A drone motor's shaft is pressed through two ball bearings that already sit in their housing. A part is needed between the two inner rings, so that pushing the shaft in doesn't load the balls; a support stands under the lower inner ring meanwhile.

- Bearings: 6003, inner rings 17 mm bore and 22.8 outside.
- The outer rings are held 48 mm apart by a spacer with a 31 mm bore.
- Shaft: 17 mm at the bearings and 16.6 between them. It must slide through this part freely.
- Press force: allow 5 kN.
- In use the part turns with the shaft at up to 2,900 rpm and must touch nothing that stands still, the bearings' seals included.
- 800 a year.

What matters here is length. If the part is shorter than the outer spacer, the press force goes through the balls; if longer, the bearings are wedged apart. It is therefore turned to the spacer's own length, 48 mm, with square ends.

The bore is 17.1, so the shaft's 17 mm end slides through. Outside it is 21 mm, which lands on the inner rings and stays 0.9 mm inside their edge, clear of the seals. The wall of just under 2 mm has 117 mm² of section, so 5 kN makes 43 MPa, which 6061 carries easily. Steel would only add weight, eight times in each drone. Tube is the right stock, since most of a solid bar would become chips.

CAD program (CadQuery, mm):

```python
"""Shaft sleeve. Between the inner rings: it takes the shaft's press force past the balls, to a support under the lower bearing."""

import cadquery as cq

SHAFT_D = 17
BEARING_W = 10
BEARING_Z = (8, 66)
SHAFT_SLEEVE_D = 21
SLEEVE_PLAY = 0.1
SPACER_L = BEARING_Z[1] - BEARING_Z[0] - BEARING_W
bore = SHAFT_D + SLEEVE_PLAY
d = SHAFT_SLEEVE_D
length = SPACER_L

ring = cq.Workplane("XY").circle(d / 2).circle(bore / 2).extrude(length)

result = ring
```
